- Front shell of a robot's screen head. It holds the glass flush and the display behind it.
- Datum: middle of the glass's front; x to the right as seen from the front, y up, depth rearward.
- Glass: 324.4 × 230.4 × 1.8 mm, corners 22.2 mm, on 0.5 mm foam tape. Its flat cable leaves at y −113.
- Display: 316 × 186 × 5 mm, centred, picture 310 × 175 mm. Foam presses it forward.
- Two cameras, lens barrels 6.4 mm across: x 0 and −26, y 104.
- Head plate: depth 13, 2.9 mm tapping screws at x ±84, y ±101.
- Rear cover: 2.9 mm tapping screws at x ±128, y ±105, depth 23. It continues the outline from depth 24, 329.2 × 235.2 mm with the top arched 9 mm.
- A finger-guard strip, 200 mm long, clips onto the lower wall's rear edge and needs 10 mm of depth there.
- Load: 20 N finger press. A 15 W computer sits behind.
- 1,000 a year.

The glass decides the front. It lies in a recess 2.3 mm deep, which takes glass and tape flush, with 0.3 mm of play all round. Behind it a 1.7 mm seat carries the finger's press. The seat is open only for the picture, the two cameras and the touch cable.

PC-ABS is tougher than plain ABS and stands the computer's warmth better. Moulding forms the recess, posts and ribs in one shot. The outer walls are 1.5 mm thick beside the glass and 2.5 mm behind the seat, and spread slightly to the rear, for draft.

Short ribs place the display with 0.3 mm of play. Four posts end at depth 13 for the head plate, and four at depth 23 for the rear cover. All have 2.4 mm pilot holes from behind, so no screw shows from the front.

The lower wall is cut back 10 mm over the length of the guard strip.

The part in FreeCAD (millimetres):

```python
"""Head frame. The origin is the middle of the glass's front; z points forward, out of the glass, so a depth is -z."""

import math
import FreeCAD as App
import Part
from FreeCAD import Vector

THIN = 2.5
HEAD_W, HEAD_H, HEAD_R, HEAD_RIM, HEAD_CROWN = 328, 234, 24, 24, 9
GLASS_T = 1.8
GLASS_TAPE, SEAT_T, PANEL_DEPTH = 0.5, 1.7, 13  # foam tape between glass and seat lets the frame grow and shrink
FLOOR_DEPTH = GLASS_T + GLASS_TAPE + SEAT_T
HEAD_FIX = [(sx * 128, sy * 105) for sx in (1, -1) for sy in (1, -1)]
PANEL_FIX = [(x, sy * 101) for x in (84, -84) for sy in (1, -1)]
DISPLAY, PICTURE = (316, 186, 5), (310, 175)  # a 14 inch panel
EYES = [(0, 104), (-26, 104)]
PINCH, PINCH_NOTCH = (200, 8), 10  # length and thickness of the pinch strip, and what it takes off the rim of the head's frame
TAIL_V = -113


def block(x, y, w, h, low, high):
    """A box centred on x, y, from low to high along z."""
    return Part.makeBox(w, h, high - low, Vector(x - w / 2, y - h / 2, low))


def rod(at, d, length, draft):
    wide = d / 2 + length * math.tan(math.radians(draft))
    return Part.makeCone(d / 2, wide, length, at)


def pilot_hole(at, depth, d):
    return rod(at - Vector(0, 0, 1), d, depth + 1, -0.6)


def head_hoop(depth, half, low, top, r, crown):
    """A rounded frame whose top is arched."""
    k = r * (1 - math.sqrt(0.5))
    p = lambda x, y: Vector(x, y, -depth)
    edges = [Part.Arc(p(half - r, top), p(0, top + crown), p(r - half, top)).toShape()]
    last = None
    for i, (sx, y, sy) in enumerate(((-1, top, -1), (-1, low, 1), (1, low, 1), (1, top, -1))):
        ends = [p(sx * (half - r), y), p(sx * half, y + sy * r)]
        if i % 2:
            ends.reverse()
        if last is not None:
            edges.append(Part.LineSegment(last, ends[0]).toShape())
        edges.append(Part.Arc(ends[0], p(sx * (half - k), y + sy * k), ends[1]).toShape())
        last = ends[1]
    return Part.Wire(edges)


def head_frame_form(d, front=0.0):
    w, h, slope = HEAD_W / 2 - d, HEAD_H / 2 - d, 0.6 / HEAD_RIM
    hoops = [
        head_hoop(z, w + slope * z, -h - slope * z, h + slope * z, HEAD_R - d, 0.3 + (HEAD_CROWN - 0.3) * z / HEAD_RIM)
        for z in (front, HEAD_RIM + (1 if d > 0 else 0))
    ]
    return Part.makeLoft(hoops, True, True)


def pinch_notch():
    half = PINCH[0] / 2 + 0.3
    top, bottom = PINCH_NOTCH - HEAD_RIM, -HEAD_RIM - 2
    outline = Part.makePolygon([
        Vector(half, -200, top),
        Vector(half + 0.3, -200, bottom),
        Vector(-half - 0.3, -200, bottom),
        Vector(-half, -200, top),
        Vector(half, -200, top),
    ])
    return Part.Face(outline).extrude(Vector(0, 206 - HEAD_H / 2, 0))


def slot(x, y, length, width, low, high):
    r, s = width / 2, (length - width) / 2
    p = lambda u, v: Vector(x + u, y + v, low)
    outline = Part.Wire([
        Part.LineSegment(p(-s, -r), p(s, -r)).toShape(),
        Part.Arc(p(s, -r), p(s + r, 0), p(s, r)).toShape(),
        Part.LineSegment(p(s, r), p(-s, r)).toShape(),
        Part.Arc(p(-s, r), p(-s - r, 0), p(-s, -r)).toShape(),
    ])
    return Part.Face(outline).extrude(Vector(0, 0, high - low))


def seat_openings():
    """For the picture, the cameras and the touch cable, through the glass's seat."""
    low = -FLOOR_DEPTH - 1
    openings = [block(0, 0, PICTURE[0], PICTURE[1], low, 0)]
    openings.append(slot(0, TAIL_V, 20, 2.4, low, 0))  # for the touch sensor's tail, under the glass's rim
    openings += [Part.makeCylinder(3.5, -low, Vector(x, y, low)) for x, y in EYES]
    return openings


fixings = [(Vector(x, y, -depth), depth) for places, depth in ((HEAD_FIX, HEAD_RIM - 1), (PANEL_FIX, PANEL_DEPTH)) for x, y in places]

part = head_frame_form(0)
posts = [rod(at, 6.2, depth, 0.7) for at, depth in fixings]
part = part.cut(head_frame_form(THIN, FLOOR_DEPTH).cut(posts))
part = part.cut(pinch_notch())

glass = block(0, 0, HEAD_W - 3, HEAD_H - 3, -GLASS_T - GLASS_TAPE, 0)
corners = [e for e in glass.Edges if e.BoundBox.ZLength > 1]
part = part.cut(glass.makeFillet(HEAD_R - 1.5, corners))

part = part.cut(seat_openings())
part = part.cut([pilot_hole(at, depth - FLOOR_DEPTH, 2.4) for at, depth in fixings])

# ribs that place the display
rib_top = 0.5 - FLOOR_DEPTH
ribs = []
for sx in (1, -1):
    for sy in (1, -1):
        ribs.append(block(sx * (DISPLAY[0] + 2.2) / 2, sy * 50, 1.6, 20, rib_top - 3.4, rib_top))
        ribs.append(block(sx * 54, sy * (DISPLAY[1] + 2.2) / 2, 20, 1.6, rib_top - 3.4, rib_top))
part = part.fuse(ribs).removeSplitter()

result = part
Part.show(result)
```
